Grippers bolt to this part, the turning end of a robot's wrist above open food. Distances run down from the reducer's output face, in mm.

- Above: an output 28 across with a 6 mm pilot, four M4 threads 8 deep on a 12.6 circle, and a 3 mm H7 dowel hole 7.5 from the axis. The dowel must already be fixed in this part, because the reducer's bearing can't take a press load.
- Round it: a lip seal for a 40 mm shaft, from 2 to 7. The fixed wrist ends at 7, and the gripper must clear it.
- Below: ISO 9409-1-31.5-4-M5, with a 20 mm pilot and a 5 mm pin hole.
- Water must not reach the reducer's screws from outside the joint.
- 12 N m peak, 170 N sideways at the tool face.
- Washed daily; 300 a year.

The seal needs a smooth rim that won't rust, so I turn the flange from 316L stainless bar, 40 mm across. 303 would cut more easily, but its sulphur lets chlorinated wash water pit the rim, and a pitted rim wears the seal's lip. 316L threads gall more readily than 303 ones, so the gripper's M5 screws go in with food-grade anti-seize paste. The flange is 14 mm thick, which puts the tool's face 7 mm below the fixed wrist.

The M4 screws go in from below, through the floor of the 20 mm pilot. On their 12.6 mm circle the 7 mm heads just fit inside it. The pilot is 8 mm deep, so the heads leave 4 mm for the gripper's spigot. The floor is 6 mm thick, and an M4 x 12 screw then has 6 mm of thread in the reducer. Drawn to 4 kN each, the four hold 4 × 4,000 × 0.16 × 6.3 mm = 16 N m by friction, above the 12 N m peak. The screws must be A4-80, since an A2-70 one yields at 450 MPa × 8.78 mm² = 3.95 kN. Threadlocker keeps them tight, and seals their threads against water that passes the heads from the pilot.

The dowel's seat is reamed tight and blind, 4 mm deep, so the pin is pressed in on the bench and only slides into the reducer. The pin must be h8, because an m6 one could bind in the reducer's H7 hole. An O-ring's groove, 21 to 25 mm across, surrounds screws and dowel on the upper face. A short 6 mm spigot centres the flange.

The model, in CadQuery:

```python
"""Tool flange, turned from 316L stainless bar. z runs up, and the reducer's output face is at z = -26."""

import math
import cadquery as cq

EDGE = 0.5
SLIP = 0.04
PITCH = {3: 0.5, 4: 0.7, 5: 0.8, 6: 1, 8: 1.25, 12: 1.75}
CLEAR = {3: 3.4, 4: 4.5, 5: 5.5, 6: 6.6, 8: 9}
RING_GROOVE = {1.5: 2, 2: 2.65, 5: 6.6}  # width, by the O-ring's cord
FACE_GROOVE_DEPTH = 1.15
DOWEL_PRESS, DOWEL_LEAD_IN = 0.03, 0.3
TOOL_D, TOOL_Z, TOOL_PCD, TOOL_PILOT, TOOL_PIN = 40, (-40, -26), 31.5, 20, 5  # ISO 9409-1-31.5-4-M5
TOOL_RING = (21, 1.5)
TOOL_SPIGOT = 6
TOOL_DOWEL_D = 3
TOOL_DOWEL_SEAT = 4
PIN_ANGLE = 45
GEAR_OUT_PCD = 12.6


def polar(radius, angle):
    return radius * math.cos(math.radians(angle)), radius * math.sin(math.radians(angle))


def circle_of(pcd, count, first=0):
    return [polar(pcd / 2, first + 360 * k / count) for k in range(count)]


def tap(body, plane, points, d, depth, spare=3):
    """A blind thread, with its core hole so many pitches deeper."""
    return (
        body.copyWorkplane(plane).pushPoints(points).circle(d / 2).cutBlind(depth)
        .copyWorkplane(plane).pushPoints(points).circle(round(d - PITCH[d], 1) / 2).cutBlind(depth + spare * PITCH[d])
    )


def dowel_seat(body, plane, point, d, depth):
    """A blind hole that is reamed tight for a dowel, with a lead-in."""
    seat = d - DOWEL_PRESS
    return body.copyWorkplane(plane).pushPoints([point]).cskHole(seat, seat + 2 * DOWEL_LEAD_IN, 90, depth)


def face_groove(body, plane, ring):
    """An O-ring's groove in a face that looks toward +z."""
    return (
        body.copyWorkplane(plane)
        .circle(ring[0] / 2 + RING_GROOVE[ring[1]])
        .circle(ring[0] / 2)
        .cutBlind(-FACE_GROOVE_DEPTH)
    )


TOOL_SCREWS, TOOL_DOWEL, TOOL_THREADS, TOOL_PIN_AT = circle_of(GEAR_OUT_PCD, 4), polar(7.5, 225), circle_of(TOOL_PCD, 4), polar(TOOL_PCD / 2, PIN_ANGLE)

face, back = TOOL_Z
at_face = cq.Workplane("XY", origin=(0, 0, face))
at_back = cq.Workplane("XY", origin=(0, 0, back))

# disc with its pilot bore, then the spigot
flange = (
    at_face.circle(TOOL_D / 2).extrude(back - face)
    .copyWorkplane(at_face).circle(TOOL_PILOT / 2).cutBlind(8)
    .faces("<Z or >Z").edges().chamfer(EDGE)
    .copyWorkplane(at_back).circle((TOOL_SPIGOT - SLIP) / 2).extrude(2)
    .faces(">Z").edges().chamfer(EDGE)
)

flange = tap(flange, at_face, TOOL_THREADS, 5, 8)
flange = flange.copyWorkplane(at_face).pushPoints([TOOL_PIN_AT]).circle(TOOL_PIN / 2).cutBlind(10)
flange = flange.copyWorkplane(at_back).pushPoints(TOOL_SCREWS).hole(CLEAR[4], back - face - 8)
flange = dowel_seat(flange, at_back, TOOL_DOWEL, TOOL_DOWEL_D, TOOL_DOWEL_SEAT)
flange = face_groove(flange, at_back, TOOL_RING)

result = flange
```
